We need a part that clamps a drone motor to the plastic floor of its pod and carries the heat of the speed controller above into the motor.

Take the rotor axis at the floor's upper face as datum, x outward. The motor's metal spigot, 24 mm across, comes up flush through the floor. It is a ring, bored 16 mm for a bearing, and the motor's shaft turns in it, its end 0.4 mm below the datum. Round it, under the floor, the motor's flange has four M3 threads on a 30 mm circle at 45 degrees. The motor's leads rise through a 6.5 mm hole at x = 16.5. The controller lies above on a 1 mm thermal pad, squeezed to 0.8 mm by shims, and is held by two M2.5 x 5 screws at x = 0, y = ±16.5; its board is 1.6 mm thick. Soldered wire ends stick out below it at x = -9.5, y = ±2.7, and at x = 1.5, y = 0 and ±4.8.

The pod's floor is about 44 mm wide inside, and the part may be up to 4 mm high. Peak motor torque is 1.4 N m. We build 2,400 pods a year.

Heat must cross from the board to the spigot's rim, 4 mm wide, so the part should be solid metal wherever the pad lies. I choose a 40 mm disc of 6061-T6, 3.04 mm thick, laser-cut because its outline is flat. It is left bare and bedded on the spigot in heat-conducting paste, which also fills the gap if a floor is moulded thick. On a flush spigot the plate would stop too soon, and a floor moulded 0.1 mm thin would be loose by as much. So I ask the motor's designer to turn the spigot 0.15 mm lower than the floor: the plate then lands on the plastic first and clamps it, and over a floor 0.1 mm thin it still clears the shaft's end by 0.3 mm. The paste fills that gap too: one slot leaves the plate 215 of the rim's 250 mm², and at 2 W/(m K), 0.15 mm of paste there costs about 0.35 K per watt.

The thickness suits both kinds of screw. The controller's screws have 5 - 1.6 - 0.8 = 2.6 mm left for the tapped M2.5 holes. The motor's M3 screws are countersunk, so nothing stands up into the pad, and more than 1 mm of plate remains under each head. At peak torque each carries 1.4 / (4 × 0.015) = 23 N sideways.

Two slots, 4.4 mm wide, keep live solder joints off the metal. The disc is cut straight at x = 15.5 and hollowed round the lead hole, so the motor's wires pass without rubbing on an edge.

The model, in build123d:

```python
"""Motor seat. Screwed to the motor's flange, it clamps the pod's floor and leads the controller's heat to the motor base.
It is bedded in heat-conducting paste, which fills the gap over the spigot"""

import math
from build123d import *

ADD, CUT = Mode.ADD, Mode.SUBTRACT
SIDES = (1, -1)  # left, right
DRAFT = math.tan(math.radians(0.75))
MOTOR_CIRCLE = 30
LEAD_X = 16.5
LEAD_HOLE = 6.5
SEAT_D = 40
SEAT_T = 3.04
ESC_HOLES = [(0, 16.5), (0, -16.5)]
SEAT_END = 15.5
JOINT_ROOM = 4.4
SUPPLY_PADS, PHASE_PADS = [(-9.5, s * 2.7) for s in SIDES], [(1.5, k * 4.8) for k in (1, 0, -1)]


def polar(r, angle):
    return r * math.cos(math.radians(angle)), r * math.sin(math.radians(angle))


HERE = Location()
MOTOR_SCREWS = [polar(MOTOR_CIRCLE / 2, 45 + 90 * k) for k in range(4)]


def pegs(places, d, z0, z1, mode=ADD, draft=DRAFT, at=HERE):
    """Round bosses or holes, d across at z0 and narrowing toward z1."""
    h, base = abs(z1 - z0), Plane(origin=(0, 0, z0), x_dir=(0.8, 0.6, 0), z_dir=(0, 0, z1 - z0))
    peg = Solid.make_cone(d / 2, d / 2 - draft * h, h, base) if draft else Solid.make_cylinder(d / 2, h, base)
    add([at * Pos(*p) * peg for p in places], mode=mode)


def holes(places, d, z0, z1, at=HERE):
    pegs(places, d, z0, z1, CUT, 0, at)


def seat_plate(thickness, grow=0):
    """Whole under the transistors; open for the motor's leads and under the soldered ends of the wires."""
    with BuildSketch(mode=Mode.PRIVATE) as outline:
        Circle(SEAT_D / 2 + grow)
        split(bisect_by=Plane.YZ.offset(SEAT_END + grow), keep=Keep.BOTTOM)
        with Locations((LEAD_X, 0)):
            Circle(LEAD_HOLE / 2 + 0.5 - grow, mode=CUT)
        for x, y in (SUPPLY_PADS[0], PHASE_PADS[0]):
            with Locations((x, 0)):
                SlotCenterToCenter(2 * y, JOINT_ROOM - 2 * grow, rotation=90, mode=CUT)
    extrude(outline.sketch, thickness)


with BuildPart() as seat:
    seat_plate(SEAT_T)
    holes(ESC_HOLES, 2.5, 0, SEAT_T)
    with Locations(*[(x, y, SEAT_T) for x, y in MOTOR_SCREWS]):
        CounterSinkHole(1.7, 3.4, counter_sink_angle=90)

result = seat.part
```
